- Covers an inspection window in the cast base of a robot. Through it a fitter looks at the cables under the turning axis.
- Datum: the centre of the window, a round hole of 50 mm in a flat cast face that is not machined.
- Four M6 threads stand round it, at ±80 mm sideways and ±38 mm in height, 11 mm deep.
- The face is flat over 190 × 112 mm. Beyond that it curves away at the sides and the top; below, the base's foot plate juts out 32 mm, with its upper side 58 mm under the datum.
- No load but an occasional knock. Paint dust must stay out, and the colour should match the base.
- Opened with a hand tool at each service.
- 1,000 a year.

A flat face and a small window need only a flat plate. It is laser cut from 3 mm DC01 sheet, with outline and holes in one pass, and no tool has to be made for 1,000 a year.

The four threads set its size. At 184 × 104 mm it has 12 to 14 mm of metal outside the hole centres, and stays on the flat part of the face with 3 to 4 mm all round. It overlaps the window by at least 27 mm. It lies on the cast face without a gasket, so whether fine dust stays out is to be tested.

The holes are 6.6 mm, so that the M6 screws find threads in a casting that varies a little. With 12 mm screws, 9 mm of thread engage.

The corners are rounded 10 mm, and the plate is tumbled, because fitters handle it. Powder coat in the base's colour finishes it.

The part in CadQuery (millimetres):

```python
"""Nose cover."""

import cadquery as cq

CLEARANCE = {3: 3.4, 4: 4.5, 5: 5.5, 6: 6.6, 8: 9, 10: 11, 12: 13.5, 16: 17.5, 20: 22}

NOSE_COVER, NOSE_SCREWS = (184, 104, 3), [(u, v) for u in (-80, 80) for v in (-38, 38)]

result = (
    cq.Workplane("XY")
    .box(*NOSE_COVER, centered=(True, True, False))
    .edges("|Z")
    .fillet(10)
    .faces(">Z")
    .workplane(origin=(0, 0, 0))
    .pushPoints(NOSE_SCREWS)
    .hole(CLEARANCE[6])
)
```
